The outer end of each mainspring has to be held to the wall of its drum, and I'd like you to design the piece that does it.

Take the drum's outside as zero and measure inwards. The wall is 1.21 mm of soft steel with a 3.6 mm hole, and the drum is 108 mm across inside. The spring strip is 0.7 mm thick and lies against the wall. Its end has a keyhole eye: a 7.8 mm hole to pass over the piece, running into a 5.2 mm one that hooks. The next turn of strip lies over the top, so stay within 4 mm of the outside surface. Outside there is 3 mm free.

The strip pulls along the wall with 81 N at full wind, and 355 N if someone forces the crank. The spring must unhook for repair, but the anchor never comes out. Two per motor, 40,000 a year.

A capped stud, riveted in from the inside, fits the keyhole eye and needs no thread in a 1.21 mm wall.

The cap is 7.5 mm across and passes the 7.8 mm hole. The neck is 5 mm for the 5.2 mm end and 0.95 mm high, which leaves the 0.7 mm strip free to slide home. The cap is 1.3 mm thick, so the whole stud ends 3.5 mm from the outside of the drum.

A 3.5 mm shank goes through the wall, and its tail is set to a rounded head 6.5 mm across and 1.2 mm high. The neck's shoulder bears on the inside, so riveting clamps the wall between two steps. In shear the shank sees 355 / 9.6 = 37 MPa at worst.

At 40,000 a year I cold head it from C10C wire. That steel is soft enough for the tail to be set in the drum without cracking.

The model, in CadQuery:

```python
"""Anchor rivet. The outside of the drum, here called the cup, is at z = 0, and inwards is -z."""

import cadquery as cq

CUP_T = 1.21
ANCHOR_D = 3.5
ANCHOR_TAIL = (6.5, 1.2)
STUD_NECK, STUD_CAP = (5, 0.95), (7.5, 1.3)  # across and high

NECK_TOP = -CUP_T - 0.05
NECK_LOW = NECK_TOP - STUD_NECK[1]

anchor = (
    cq.Workplane("XY", origin=(0, 0, NECK_LOW - STUD_CAP[1]))
    .circle(STUD_CAP[0] / 2)
    .extrude(STUD_CAP[1])
    .faces("<Z")
    .edges()
    .chamfer(0.4)
    .faces(">Z")
    .workplane()
    .circle(STUD_NECK[0] / 2)
    .extrude(STUD_NECK[1])
    .faces(">Z")
    .workplane()
    .circle(ANCHOR_D / 2)
    .extrude(-NECK_TOP)
    .faces(">Z")
    .workplane()
    .circle(ANCHOR_TAIL[0] / 2)
    .extrude(ANCHOR_TAIL[1])
    .faces(">Z")
    .edges()
    .fillet(0.8)
)

result = anchor
```
